A hand lever locks a drone's folding arm by pulling a link over centre. The origin is the lever's hinge pin; x runs outward along the arm, y away from it.

- The hinge lug is 16.4 mm wide. The link's eye, 7 mm thick and 14 mm across, sits at (57, -4.5). Behind the eye the link is 16 mm wide; it bows over the hinge lug to its other pin, at (-68, 2).
- Both pins are 6 mm, with 26.3 mm between head and clip.
- Shut, the lever rests on a band on the arm at (74.5, -12).
- There a sprung hook closes over its edge, 13 mm from the mid-plane, just above y = 0.5.
- A 4 x 2 mm magnet must face the arm at (96, -5.5), to tell a sensor that the lever is shut.
- A push on the arm presses the pins together with 2.1 kN.
- Worked by hand, in spray and rain.
- 120,000 a year.

Lug and link both have to lie between the pins' ends, so the lever is a fork: two cheeks about 4.5 mm thick with a slot 16.6 mm wide. Under 2.1 kN the 6 mm pins press on them with about 40 MPa, which die-cast A380 bears easily.

The link's line passes only 1.5 mm from the hinge pin, so under that push the heel presses on the band with about 43 N, and the lever stays shut by itself. The heel is a small flat foot at x = 74.5 mm.

Beyond it the lever thins to a 6 mm grip, 34 mm wide, which ends 109 mm from the hinge. A blind hole in its underside holds the magnet. The slot and the outer faces draw in y, so the mould needs no slides. Only the pin holes, reamed in line, and the magnet's hole are machined.

CAD program (build123d, mm):

```python
"""Latch lever. Two cheeks and a grip; the grip's heel rests on the tube's band just past centre.

The origin here is the pivot of the arm, so the lever's hinge pin lies at (88, 52).
"""

import functools
import math
from build123d import *

ADD, CUT, KEEP = Mode.ADD, Mode.SUBTRACT, Mode.INTERSECT
Y = Vector(0, 1, 0)
Z = Vector(0, 0, 1)
ARM_OFFSET = 12
TUBE_D = 50
PIN_D = 6
LEVER_PIN = (88, 52)
KNEE_PIN = (145, 47.5)
LINK_HALF = 8
LEVER_HALF = 13
REST_X, LEVER_REST = 162.5, (TUBE_D, 3, 16)  # the band under the lever's heel: bore, wall, width
GRIP_UNDER, GRIP_TOP = 46.5, 52.5  # of the lever
SENSOR_X = 184
sin, cos, tan = (lambda a, f=f: f(math.radians(a)) for f in (math.sin, math.cos, math.tan))


def facing(p, z, x=None):
    """A place at p with its z axis along z."""
    return Plane(origin=p, z_dir=z, x_dir=x).location


SPACE = {"z": lambda u, v, h: Vector(u, v, h), "y": lambda u, v, h: Vector(u, h, v), "x": lambda u, v, h: Vector(h, u, v)}


def rect(u0, u1, v0, v1):
    return [(u0, v0), (u1, v0), (u1, v1), (u0, v1)]


def sketch(points, h=0, r=0, inset=0, axis="z"):
    """A face through points (u, v) or (u, v, radius), square to the axis at height h, its corners rounded by r and its edges moved in by inset."""
    p = [Vector(q[0], q[1]) for q in points]
    hand = math.copysign(1, sum(p[i - 1].cross(p[i]).Z for i in range(len(p))))
    corners = []
    for i, q in enumerate(points):
        a, b = (p[i] - p[i - 1]).normalized(), (p[(i + 1) % len(p)] - p[i]).normalized()
        tip = p[i] + Z.cross(a + b) * (hand * inset / (1 + a.dot(b)))
        bend, radius = hand * math.atan2(a.cross(b).Z, a.dot(b)), q[2] if len(q) > 2 else r
        if radius:
            radius = max(radius - math.copysign(1, bend) * inset, 0.3)
            reach = radius * math.tan(abs(bend) / 2)
            corner = [tip - a * reach, tip + (b - a).normalized() * (radius / math.cos(bend / 2) - radius), tip + b * reach]
        else:
            corner = [tip]
        corners.append([SPACE[axis](c.X, c.Y, h) for c in corner])
    edges = []
    for corner, following in zip(corners, corners[1:] + corners[:1]):
        if len(corner) == 3:
            edges.append(Edge.make_three_point_arc(*corner))
        edges.append(Edge.make_line(corner[-1], following[0]))
    return Face(Wire(edges))


def pattern(solid, at, mode):
    add([place * s for place in (at if isinstance(at, list) else [at]) for s in solid.solids()], mode=mode)


def pad(points, h0, h1, r=0, draft=0, axis="z", inset=0, back=None, at=Pos(), mode=ADD):
    """A sketch extruded from h0 to h1, narrowing by the draft; with back, also the other way from h0."""
    if draft:
        heights = [h0, h1] if back is None else [back, h0, h1]
        solid = loft([sketch(points, h, r, inset + abs(h - h0) * tan(draft), axis) for h in heights], ruled=True, mode=Mode.PRIVATE)
    else:
        solid = extrude(sketch(points, h0, r, inset, axis), abs(h1 - h0), dir=SPACE[axis](0, 0, h1 - h0).normalized(), mode=Mode.PRIVATE)
    pattern(solid, at, mode)


pocket = functools.partial(pad, mode=CUT)


def drilled(at, along, d, depth):
    return dict(at=Vector(at), along=Vector(along), d=d, depth=depth)


def reamed(at, along, d, depth):
    return dict(drilled(at, along, round(d - 0.25, 1), depth), ream=d, countersink=round(d + 0.8, 1))


def drill(holes):
    """Drilled, reamed and tapped holes with the drill's point."""
    tools = []
    for h in holes:
        core, depth = h["d"] / 2, h["depth"]
        size, reach = h.get("tap", h.get("ream", h["d"])) / 2, h.get("tap_depth", depth - 0.5)
        mouth = [(h["countersink"] / 2, 0), (size, h["countersink"] / 2 - size)] if "countersink" in h else [(size, 0)]
        step = [(size, reach), (core, reach)] if size > core else []
        profile = [(0, 0), *mouth, *step, (core, depth), (0, depth + core / tan(59))]
        tools.append(facing(h["at"], h["along"]) * revolve(sketch(profile, axis="y"), Axis.Z, mode=Mode.PRIVATE).solid())
    add(tools, mode=CUT)


LEVER_HOLES = [*(reamed((x, y, LEVER_HALF + 0.5), -Z, PIN_D, 2 * LEVER_HALF + 3) for x, y in (LEVER_PIN, KNEE_PIN)), drilled((SENSOR_X, GRIP_UNDER, 0), Y, 4.1, 2.2)]
LEVER_PARTING = 50
cast = False

rest, start = ARM_OFFSET + TUBE_D / 2 + LEVER_REST[1], LEVER_PIN[0] - 7
with BuildPart() as lever:
    pad([(start, LEVER_PARTING), (start + 1, 45, 3), (122, 44), (145, 40.5), (159, 42), (REST_X - 2.5, rest), (REST_X + 2.5, rest), (166, GRIP_UNDER), (196.8, GRIP_UNDER), (197, LEVER_PARTING),
         (196.8, GRIP_TOP), (156, GRIP_TOP), (149, 55, 6), (start + 1, 59.5, 5)], -20, 20)
    pad([(70, -LEVER_HALF), (171, -LEVER_HALF), (181, -17), (210, -17), (210, 17), (181, 17), (171, LEVER_HALF), (70, LEVER_HALF)], LEVER_PARTING, 62, draft=1.5, axis="y", back=35, mode=KEEP)
    pocket(rect(60, 157, -LINK_HALF - 0.3, LINK_HALF + 0.3), LEVER_PARTING, 62, r=1.5, draft=-2, axis="y", back=35)
    if not cast:
        drill(LEVER_HOLES)

result = lever.part
```
